- Job: a wipeable grating over a pump's leak basin, and the bracket through which its outlet tubes leave.
- Datum: the column's axis at the top of the housing; y points to the rear.
- Basin: 186 mm across. In its middle a 59 mm hub, level with the housing's top, must stay open to a rotating-shaft type lip ring of 56 mm.
- Seven pump heads, 51.4° apart with one at the front, end 14 mm above the housing. Drips from their lower ends land 71 to 91 mm from the axis.
- M3 threads in the housing: (±85, 65) and (±85, 135).
- The housing's rear edge is at y 182. There, seven tube grommets for 6 mm holes sit 33 mm up, from x 12 to x 90 at 13 mm pitch.
- Acid drips and daily wiping; only tube pull as load.
- Needed: 40 a year.

Drainage and tube support can share one sheet, so I laser-cut 2 mm 5052-H32 and fold it once. This alloy takes the bend, here with an 18 mm inside radius that leaves no corner to trap dirt. Powder coating protects it from acid.

The front is a disc 200 mm across, which covers the 186 mm basin. Seven curved slots, 5 mm wide at 86 mm radius, lie within the band where drips land, one beneath each head. The 68 mm middle hole leaves a gap of about 4.5 mm round the hub as an eighth drain. The sheet is flat, so a drip that lands beside a slot may stay until it is wiped; a dished plate would need a press tool.

The rear upstand rises 42 mm and holds the seven grommet holes in line.

The part in CadQuery (millimetres):

```python
"""Pump deck."""

import math
import cadquery as cq


def corners(width, depth, x=0, y=0):
    return [(x + i * width / 2, y + j * depth / 2) for i in (-1, 1) for j in (-1, 1)]


CHANNELS = 7
CLEAR = {3: 3.4, 4: 4.5, 5: 5.5, 6: 6.6}
COVER_TOP = 196
COVER_BACK = 182
DECK_W, DECK_T, DECK_BEND, DECK_UPSTAND, DECK_SCREWS = 200, 2, 18, 238, corners(170, 70, y=100)
DECK_HOLE, DECK_SLOT_R, DECK_SLOT_W, DECK_SLOT_ARC = 68, 86, 5, 38
GROMMET_D, GROMMET_Z, GROMMET_XS = 6, 229, [12 + 13 * k for k in range(CHANNELS)]
FIRST_HEAD = -90
HEAD_ANGLES = [FIRST_HEAD + 360 * k / CHANNELS for k in range(CHANNELS)]


def polar(r, angle):
    return r * math.cos(math.radians(angle)), r * math.sin(math.radians(angle))


def arc_slot(r, width, arc, depth):
    """A round-ended slot along an arc about the origin, with its middle on +x."""
    inner, outer, half = r - width / 2, r + width / 2, arc / 2
    return (
        cq.Workplane("XY")
        .moveTo(*polar(outer, -half))
        .threePointArc((outer, 0), polar(outer, half))
        .tangentArcPoint(polar(inner, half), relative=False)
        .threePointArc((inner, 0), polar(inner, -half))
        .tangentArcPoint(polar(outer, -half), relative=False)
        .close()
        .extrude(depth)
    )


def make_pump_deck():
    """It is the grating of the leak well, and is bedded on silicone behind it, which also seals the screws that it covers."""
    high = DECK_UPSTAND - COVER_TOP
    outside = DECK_BEND + DECK_T
    deck = (
        cq.Workplane("YZ")
        .moveTo(0, 0)
        .lineTo(COVER_BACK - outside, 0)
        .tangentArcPoint((COVER_BACK, outside), relative=False)
        .lineTo(COVER_BACK, high)
        .lineTo(COVER_BACK - DECK_T, high)
        .lineTo(COVER_BACK - DECK_T, outside)
        .tangentArcPoint((COVER_BACK - outside, DECK_T), relative=False)
        .lineTo(0, DECK_T)
        .close()
        .extrude(DECK_W / 2, both=True)
        .edges("|Y")
        .edges(">Z")
        .fillet(6)
    )
    deck = deck.union(cq.Workplane("XY").circle(DECK_W / 2).extrude(DECK_T))
    deck = deck.cut(cq.Workplane("XY").circle(DECK_HOLE / 2).extrude(DECK_T))

    slot = arc_slot(DECK_SLOT_R, DECK_SLOT_W, DECK_SLOT_ARC, DECK_T)
    for angle in HEAD_ANGLES:
        deck = deck.cut(slot.rotate((0, 0, 0), (0, 0, 1), angle))

    deck = deck.cut(cq.Workplane("XY").pushPoints(DECK_SCREWS).circle(CLEAR[3] / 2).extrude(DECK_T))
    grommets = (
        cq.Workplane("XZ", origin=(0, COVER_BACK, 0))
        .pushPoints([(x, GROMMET_Z - COVER_TOP) for x in GROMMET_XS])
        .circle(GROMMET_D / 2)
        .extrude(DECK_T)
    )
    return deck.cut(grommets)


result = make_pump_deck()
```
